In a three-jaw air gripper, this piece turns the piston's axial stroke into the jaws' radial one, in both directions. Heights are from the gripper's base, jaws closed.

- Piston: fixed to the lower end, at height 6.6, by an M5 bolt from below; its socket is 12 across.
- Guide: a 12 mm bore from 17.6 to 25.2, with a sliding seal.
- Jaws: three at 120°. Each has a sloping slot 10.6 wide and 3.05 deep behind a throat 5.2 wide, between lips 2.6 thick. The slot's outer wall leans inward 36.5° from the axis, from radius 16.3 at height 27.
- Chamber: floor at 25.2, closed last by a plate whose underside is at 42; it is entered from above through three necks 10.4 wide, after the jaws are in.
- Stroke 8.2 upward. Force up to 1,162 N, which one jaw may take alone.
- Greased; 1,000 needed yearly.

One jaw may take the whole force, through small sliding faces. That asks for hardened steel, so rod and hooks are one piece of C45: turned, milled to a Y, hardened, then ground on rod, ramps and flanges.

The arms are 10 mm wide to pass the 10.4 mm necks, and 8 mm high. Each ends in a T with a flange 3 mm thick on a web of 4.6 mm, which leaves 0.3 mm a side in the jaw's throat. The grooves behind the flanges are 3 mm wide, 0.4 mm more than the lips, so only the flange's back pulls.

The arms stop at radius 14.2, where the slope runs out to a blunt point. Pushed down from above, these points find the jaws' lips and lead the slopes together. Between the arms the roots are rounded to 4.5 mm.

The rod is 11.94 mm, with a 0.8 mm lead at its lower end to enter guide and seal, and is tapped M5 for 9.5 mm.

CAD program (build123d, mm):

```python
"""Wedge."""

from math import radians, tan
from build123d import *

JAW_ANGLES = (210, 330, 90)
EDGE, FINE_EDGE = 0.3, 0.15
DRILL_POINT = 140
PITCH = {2.5: 0.45, 3: 0.5, 4: 0.7, 5: 0.8, 6: 1}
SLOT_Z = 27
FOOT_W = 17
WEDGE_ANGLE = 36.5
RAMP_R = 16.3  # the ramp's radius at height SLOT_Z
HOOK_W, HOOK_T, WEB_W, LIP_T = 10, 3, 4.6, 2.6
LIP_GAP = 0.4
HOOK_TIP_R = 14.2
WEDGE_Z, WEDGE_H, WEDGE_ROOT_R = 25.5, 8, 4.5
ROD_D, ROD_PLAY, ROD_END_Z, ROD_LEAD_L = 12, 0.06, 6.6, 0.8
BOLT_M = 5
BOLT_THREAD_L = 9.5
SLOPE = tan(radians(WEDGE_ANGLE))


def ramp(floor_z):
    """The hook's section plane: its y points from the ramp into the jaw, its z up the slope."""
    return Plane((RAMP_R, 0, floor_z), x_dir=(0, -1, 0), z_dir=(-SLOPE, 0, 1))


def drill_depth(m, thread_l):
    return round(thread_l + 1.7 * PITCH[m], 1)


def drill_cone(d):
    return d / 2 / tan(radians(DRILL_POINT / 2))


def turned(profile):
    """A solid of revolution about z, from (radius, height) corners."""
    with BuildPart() as part:
        with BuildSketch(Plane.XZ):
            Polygon(*profile, align=None)
        revolve(axis=Axis.Z)
    return part.part


def tapped(m, thread_l, depth=None, edge=EDGE):
    """What drill, countersink and tap take out below z = 0."""
    core, depth = m - PITCH[m], depth or drill_depth(m, thread_l)
    return turned([(0, 0), (m / 2 + edge, 0), (m / 2, -edge), (m / 2, -thread_l), (core / 2, -thread_l),
                   (core / 2, -depth), (0, -depth - drill_cone(core))])


def three_arms(length, width, root_r):
    """A Y with one arm along each jaw."""
    with BuildSketch() as sketch:
        with PolarLocations(0, 3, JAW_ANGLES[0]):
            Rectangle(length, width, align=(Align.MIN, Align.CENTER))
        fillet(sketch.vertices().sort_by_distance((0, 0, 0))[:3], root_r)
    return sketch.sketch


rod = (ROD_D - ROD_PLAY) / 2
with BuildPart() as wedge:
    extrude(Pos(Z=WEDGE_Z) * three_arms(HOOK_TIP_R, HOOK_W, WEDGE_ROOT_R), WEDGE_H)

    # On each arm a ramp, and behind it a groove each side for the jaw's lips
    for a in JAW_ANGLES:
        with BuildSketch(Rot(Z=a) * ramp(SLOT_Z).location):
            Rectangle(FOOT_W, WEDGE_H, align=(Align.CENTER, Align.MIN))
            with Locations(*[(s * (WEB_W + HOOK_T) / 2, -HOOK_T) for s in (-1, 1)]):
                Rectangle(HOOK_T, LIP_T + LIP_GAP, align=(Align.CENTER, Align.MAX))
        extrude(amount=RAMP_R, both=True, mode=Mode.SUBTRACT)

    add(turned([(0, ROD_END_Z), (rod - EDGE, ROD_END_Z), (rod, ROD_END_Z + ROD_LEAD_L), (rod, WEDGE_Z), (0, WEDGE_Z)]))
    with Locations(Location((0, 0, ROD_END_Z), (180, 0, 0))):
        add(tapped(BOLT_M, BOLT_THREAD_L, edge=FINE_EDGE), mode=Mode.SUBTRACT)

result = wedge.part
```
